A cabinet door of about 4.5 kg turns on vertical pins, one below and one above. We need the piece that carries its weight at the lower pin.

The pin is a steel sleeve, 10 mm in diameter, standing upright on a painted frame rail. The door's lower flange is 1.5 mm painted sheet with a 10.3 mm hole over that sleeve. Drawn in its right place, the flange's underside is 9 mm above the rail. The front skin's rear face passes 10 mm from the pin's axis.

The door swings 106° a few times a week. Nobody will grease it, and it should not scrape the paint. Two per machine make 120 a year.

This is a thrust washer as tall as the gap. Acetal slides on paint without grease and will not scratch it. Only 120 are needed a year, so they are turned from rod rather than moulded.

The bore is 10.3 mm, which turns freely on the 10 mm sleeve. The outside is 16 mm: it leaves 2 mm to the front skin and still gives a broad ring under the flange. After the 0.5 mm chamfers, the ring that carries is 15 mm over 10.3, or 93 mm². At 45 N the pressure is 0.5 MPa, which is very little for acetal.

The height is 8.9 mm, 0.1 under the nominal gap. The door therefore sits practically at its drawn height, and the spacer still slips in between rail and flange.

The model, in CadQuery:

```python
"""Pivot spacer."""

import cadquery as cq

UNDERSIDE, DECK_Z = 125, 795
LEAD_IN = 0.5

SHEET = 1.5
TUBE = 40
FRAME_TOP = DECK_Z - SHEET
LOW_Z, HIGH_Z = UNDERSIDE + TUBE / 2, FRAME_TOP - TUBE / 2  # middles of the rails
POST = HIGH_Z - LOW_Z - TUBE
OPENING_H = POST - 14
GAP = 2
PAN_H = OPENING_H - 2 * GAP
SILL = (POST - PAN_H) / 2  # between a pan's flange and the rail
SLEEVE_EYE = 10.3

spacer = (
    cq.Workplane("XY")
    .circle(16 / 2)
    .extrude(SILL - 0.1)
    .faces("<Z or >Z")
    .edges()
    .chamfer(LEAD_IN)
    .faces(">Z")
    .workplane(origin=(0, 0, 0))
    .hole(SLEEVE_EYE)
)

result = spacer
```
